- Three of these hold the lower edge of an upright circuit board in a controller, so 4,500 are needed a year.
- Board: 290 × 87 × 1.6 mm. The bare laminate weighs about 75 g (40.4 cm³ × 1.85 g/cm³); parts and plugs add to that.
- Datum: the board's back face and the top of the steel floor, at 90° to each other.
- Board screw: M3, 17.8 mm above the floor, driven from the board's front.
- Floor screw: M3, driven from below, 6.5 mm behind the board's back face.
- Behind the board the floor is flat for 12.8 mm; then a bend begins.
- The case's side wall is fitted later and steadies the board higher up. Until then the brackets alone keep it upright.
- Indoor air, 0 to 40 °C.

Two screws at right angles call for a plain angle, and at 4,500 a year it can be punched and folded without a dedicated die. I use 1.21 mm DC01 steel, tumbled and zinc-plated.

Both screws are driven from outside the angle, and a loose nut inside it would be awkward to hold. Each therefore gets a drawn collar, 1.1 mm high, on the inner side. With the sheet that makes 2.3 mm of M3 thread, more than four turns, and the outer faces stay flat against board and floor.

The foot is 12 mm long. The flat floor ends at 12.8 mm, so it doesn't ride up on the bend. It points away from the board's front and takes no room there.

The upright is 21.8 mm high, 4 mm above its screw, which leaves 1.9 mm of sheet beyond the collar. The bracket is 16 mm wide.

The part in CadQuery (millimetres):

```python
"""Board bracket."""

import cadquery as cq

T, BEND_R = 1.21, 1
BEND = T + BEND_R
FLANGE = 12
M3 = 3
COLLAR_H = 1.1
FOOT_H = 12
BOTTOM = FOOT_H
DECK = BOTTOM + T
BRACKET_Z = 31
BRACKET_W = 16


def collar(body, seat):
    """Drawn and tapped collar; the seat is on the sheet's outer face, its normal into the sheet."""
    boss = cq.Workplane(seat).workplane(offset=T).circle((M3 + T) / 2).extrude(COLLAR_H)
    bore = cq.Workplane(seat).circle(M3 / 2).extrude(T + COLLAR_H)
    return body.union(boss).cut(bore)


height = BRACKET_Z - DECK + 4

bracket = (
    cq.Workplane("XZ")
    .moveTo(-FLANGE, 0)
    .lineTo(-BEND, 0)
    .tangentArcPoint((0, BEND), relative=False)
    .lineTo(0, height)
    .lineTo(-T, height)
    .lineTo(-T, BEND)
    .tangentArcPoint((-BEND, T), relative=False)
    .lineTo(-FLANGE, T)
    .close()
    .extrude(BRACKET_W / 2, both=True)
)
bracket = collar(bracket, cq.Plane((-6.5, 0, 0), (1, 0, 0), (0, 0, 1)))
bracket = collar(bracket, cq.Plane((0, 0, BRACKET_Z - DECK), (0, 1, 0), (-1, 0, 0)))

result = bracket
```
